The arm of a sheet loader turns on taper roller bearings round a fixed vertical shaft. The shaft is dropped in from above, and something must hold it down from below.

- The shaft is 100 mm in diameter and passes through a 100 mm hole in a horizontal steel plate. It ends 2 mm above the plate's underside.
- Its end has four M12 threads on a 64 mm circle, 26 mm deep.
- Under the arm's tilting load the bearings push the shaft upwards with about 24 kN. A total clamping force of 40 kN keeps the joint closed.
- A moving rod passes nearby, so stay within 90 mm of the shaft's axis.
- Two upright ribs are welded under the plate, one on either side of the shaft. Their inner faces are 62 mm from its axis and they end beside it, so the part must fit between them.
- Indoors, unpainted and exposed to dust and damp air.
- 60 are needed a year.

Because the shaft stops 2 mm short of the plate's underside, a flat disc can bear on the plate and pull the shaft down against it. No step or spigot is needed.

The disc is turned from S235, 118 mm in diameter, and zinc plated. Its radius of 59 mm leaves only 3 mm to the planes of the ribs' inner faces. A fillet weld there could hold the disc off the plate, so the ribs' inner sides must stay unwelded over the last 20 mm beside the shaft. It overlaps the 100 mm hole by 9 mm all round, where 40 kN presses with 13 MPa. Four 13.5 mm clearance holes match the shaft's threads.

Bending sets the thickness of 12.7 mm. Across a diameter through two holes, half the reaction (20 kN at 35 mm) less one screw (10 kN at 32 mm) leaves about 380 N m. On a section of 91 x 12.7 mm that is about 155 MPa, under the steel's 235 MPa. The screws must therefore be tightened to 10 kN each, and not to their own full strength.

CAD program (build123d, mm):

```python
"""Pivot cap."""

import math
from build123d import *

T13 = 12.7
CLEAR = {4: 4.5, 5: 5.5, 6: 6.6, 8: 9, 10: 11, 12: 13.5, 14: 15.5, 16: 17.5}  # ISO 273 clearance holes
CUT = Mode.SUBTRACT
PIVOT_SCREWS = 64


def rounds(d, z0, z1, points=((0, 0),), plane=Plane.XY, mode=Mode.ADD):
    with Locations(*[Location(plane) * Pos(x, y, (z0 + z1) / 2) for x, y in points]):
        Cylinder(d / 2, abs(z1 - z0), mode=mode)


def holes(d, z0, z1, points=((0, 0),), plane=Plane.XY):
    rounds(d, z0, z1, points, plane, CUT)


def circle(d, count, start=0, centre=(0, 0)):
    return [(centre[0] + d / 2 * math.cos(a), centre[1] + d / 2 * math.sin(a)) for a in (math.radians(start + 360 * k / count) for k in range(count))]


with BuildPart() as plate:
    rounds(118, 0, T13)
    holes(CLEAR[12], 0, T13, circle(PIVOT_SCREWS, 4))

result = plate.part
```
